A comb jumper links neighbouring terminal blocks. In each block its blade, 1 mm thick and 1.6 wide, drops through a copper bar and must be pressed against the copper and kept from slipping out. This spring does that.

Millimetres; x along the bar, z = 0 at its underside; the bar is 0.75 thick.

- The blade occupies x = 1.0 to 2.0 and bears on a wall at x = 2.0.
- The opening beside it is 2.4 wide, from x = 0.5 to a step at x = 1.41. A collar 0.7 thick surrounds it and the blade, down to z = −0.8.
- A second window, 1.1 wide, runs from x = −3.21 to −2.
- A fixed boss below the bar fills x = −2 to 0.4, down to z = −3.25; its lower corners are rounded by 1.05 on the left and 1.2 on the right. To clear the collar, its right side slopes back from x = 0.4 at z = −1.35 to x = −0.4 at z = −0.95 and stays there up to the bar.
- For insulation to the rail, nothing may hang below z = −3.9. Room above ends at z = 1.75; across, 3.8.
- The spring is fitted from below; 2,000,000 a year.

Both windows open downward and the boss stands between them, so a U hung under the bar suits: one leg braces in the small window and the other presses the blade. The force stays between spring and copper.

The legs are kneed outward to rest at x = −3.21 and on the step at x = 1.41. That leaves 0.59 mm for a 1 mm blade, so the leg gives way by 0.41 mm. The model shows the spring seated like this, before a blade comes. It must be formed with the U 5° further open, a bend of 151° instead of 156°, or it would sit in the bar without force and press the blade less. Above the knees the tips lean inward 38°, which leads the blade in and lets the spring be pinched into place.

The strip is 301 spring steel, 0.28 mm thick, stamped and formed. It is 3.2 mm wide in the U for force. The ends narrow to 1 and 2.3 mm to pass the windows, and the shoulders left below the bar are too wide to be pulled up through it. The U has an inside radius of 1.6 mm and ends at z = −3.7, inside the insulation limit.

The model, in OpenSCAD:

```openscad
// Jumper spring, as seated in the bar.
// The origin is the middle of the anchor end's tip, at x = -2.55, z = 1.25 from the bar's datum.

$fn = 96;

LEAF_T = 0.28;  // 301 in its hardest temper, EN 10151 1.4310 +C1900, stress relieved
KNEE_R = 1.15;
JUMPER_W = 3.2;
U_R = 1.6;
U_LEG = 2.1;
U_LEAN = 12;
TIP_L = 0.4;
TIP_LEAN = 38;
ANCHOR_W = 1;  // the jumper spring's two ends
CONTACT_W = 2.3;
// each run: width, straight length, bend angle, inner bend radius
JUMPER_RUNS = [
    [ANCHOR_W, TIP_L, TIP_LEAN + U_LEAN, KNEE_R],
    [ANCHOR_W, 1, 0, 0],
    [JUMPER_W, U_LEG - 1, 180 - 2 * U_LEAN, U_R],
    [JUMPER_W, U_LEG - 1, 0, 0],
    [CONTACT_W, 1, TIP_LEAN + U_LEAN, KNEE_R],
    [CONTACT_W, TIP_L, 0, 0]
];
JUMPER_HEADING = 270 - TIP_LEAN;

function last(list) = list[len(list) - 1];

// Centre line of one run as [x, y, heading], without its starting point.
function run_path(run, start) =
    let (
        way = start[2],
        angle = run[2],
        r = run[3] + LEAF_T / 2,
        x = start[0] + run[1] * cos(way),
        y = start[1] + run[1] * sin(way),
        n = ceil(angle / 360 * $fn)
    )
    concat(
        [[x, y, way]],
        [for (j = [1:1:n])
            let (a = way + angle * j / n)
            [x + r * (sin(a) - sin(way)), y + r * (cos(way) - cos(a)), a]]
    );

// The starting point, then the path of each run.
function trace(runs, path, i = 0) =
    concat([path], i < len(runs) ? trace(runs, run_path(runs[i], last(path)), i + 1) : []);

function side(path, d) = [for (p = path) [p[0] - d * sin(p[2]), p[1] + d * cos(p[2])]];

module strip_profile(path) {
    right = side(path, -LEAF_T / 2);
    polygon(concat(
        side(path, LEAF_T / 2),
        [for (i = [len(right) - 1:-1:0]) right[i]]
    ));
}

// Spring strip bent in the XZ plane, starting from the origin.
module leaf(runs, heading) {
    paths = trace(runs, [[0, 0, heading]]);
    end = len(runs) - 1;
    rotate([90, 0, 0])
        for (i = [0:end]) {
            width = runs[i][0];
            // each run continues through neighbours that are at least as wide
            from = i > 0 && runs[max(i - 1, 0)][0] >= width ? i - 1 : i;
            to = i < end && runs[min(i + 1, end)][0] >= width ? i + 1 : i;
            linear_extrude(height = width, center = true)
                strip_profile(concat(
                    [last(paths[from])],
                    [for (k = [from:to]) for (p = paths[k + 1]) p]
                ));
        }
}

leaf(JUMPER_RUNS, JUMPER_HEADING);
```
